A crawling robot the size of a fingernail stands on legs under a thin silicone sheet, and this leg sets its standing height. Taking the centre of the root on the sheet's flat underside as datum, the floor lies 1.1 mm away, and the nearest neighbouring leg is 0.46 mm to the side, with a root up to 0.36 mm across. A magnet under the floor gives 80 to 200 mT, tilted 40 degrees in a normal stride, and must bow the foot toward its field. Under the robot's payload the sheet sinks to 0.7 mm above the floor, and the leg must then hold 1.5 mN without its upper part buckling. It works in water or gastric juice. With 110 on each robot, 22,000 are needed a year, and they are too small to handle singly.

The leg has to answer a magnet and bond to silicone, so it is silicone with 16% iron powder by volume, at 3.5 MPa. It is cast straight onto the sheet in a stencil, together with its neighbours, because none can be handled.

It is a cone of 15 degrees, 0.33 mm across at the root and 0.04 at the point. The thin end bends over under load and acts as a foot, while the root keeps the shank up. The taper also frees it from the stencil.

The root size comes from buckling. At 0.7 mm from the root the cone is still 0.146 mm across, and Euler's load for that tapered post with a free end is 3.6 mN, against 1.5 needed. A root of 0.28 mm would give 2.0, which leaves only a third to spare, and one of 0.25 mm would fail at 1.3. Two of the thickest roots side by side would still leave about 0.1 mm between them.

The axis leans 4 degrees, so the leg has a side to which it bends first. The root is cut flush with the underside of the sheet.

The part in build123d (millimetres):

```python
"""Long leg, drawn foot up: the origin is the centre of its root, z = 0 is the sheet's underside, and the floor lies toward +z."""

import math
from collections import namedtuple
from build123d import *

STANCE = 1.1  # of the belly above the floor
TIP_D = 0.04
Form = namedtuple("Form", "name height root_d lean percent")  # percent: the form's share of the legs placed at random on the sheet; not used here
STUB, SHORT, MIDDLE, LEANING, SLANTED, LONG, TALL = FORMS = (
    Form("Stub leg", 0.55, 0.21, 12, 10),
    Form("Short leg", 0.75, 0.27, 8, 20),
    Form("Middle leg", 0.95, 0.31, 5, 20),
    Form("Leaning leg", 0.95, 0.31, 12, 13),
    Form("Slanted leg", 1.05, 0.3, 24, 2),
    Form("Long leg", STANCE, 0.33, 4, 30),
    Form("Tall leg", 1.3, 0.36, 4, 5),
)


def leg_length(form):
    return form.height / math.cos(math.radians(form.lean))


def leg_radius(form, distance):
    """A leg's radius at a distance from its root."""
    return (form.root_d + (TIP_D - form.root_d) * distance / leg_length(form)) / 2


def leg_flank(form):
    """(radius, distance) from behind the root to the point."""
    return [(leg_radius(form, distance), distance) for distance in (-form.root_d, leg_length(form))]


flank = leg_flank(LONG)
lean = LONG.lean

plane = Plane.XZ.rotated((0, lean, 0))
with BuildPart() as cone:
    with BuildSketch(plane):
        Polygon((0, flank[0][1]), *flank, (0, flank[-1][1]), align=None)
    revolve(axis=Axis(plane.origin, plane.y_dir))
    split(bisect_by=Plane.XY)

result = cone.part
```
